Three fittings screw into the 8 mm steel cover of a transformer's oil tank: a filler plug, a relief valve and a level indicator, whose 24 mm float must pass through. Each needs a threaded seat, 900 a year in all, over a 31 mm hole in the cover; the fittings have M30 x 1.5 threads that reach 14 mm below a copper sealing ring of 30 x 36 x 2 mm, and must not touch the cover. The joint has to stay tight against warm oil and 30 kPa outdoors, and a sheet wall stands 27 mm from the nearest port's axis.

An 8 mm cover is too thin for a 14 mm thread, so the thread goes into a separate ring that is welded on top.

The ring is 18 mm high. A fitting's thread then ends 4 mm above the cover, and the sealing ring is always squeezed before the thread runs out.

The outside is 44 mm. That leaves a 7 mm wall round the thread and a 4 mm margin outside the 36 mm sealing ring. It also stays 5 mm clear of the sheet wall. The M30 thread runs right through, so the 24 mm float passes.

I turn it from S235 bar, which welds well to the steel cover. On the lathe the sealing face can be cut square to the thread, as a flat copper ring needs. The edges are tumbled. Paint follows after welding, with the thread masked, and the sealing face too, out to 38 mm across: paint under the copper ring would soften in warm oil and let the joint slacken.

CAD program (FreeCAD, mm):

```python
"""Port boss."""

import FreeCAD as App
import Part
from FreeCAD import Vector

PORT_D, PORT_H, PORT_THREAD = 44, 18, 30

outer = Part.makeCylinder(PORT_D / 2, PORT_H)
inner = Part.makeCylinder(PORT_THREAD / 2, PORT_H)

result = outer.cut(inner)
Part.show(result)
```
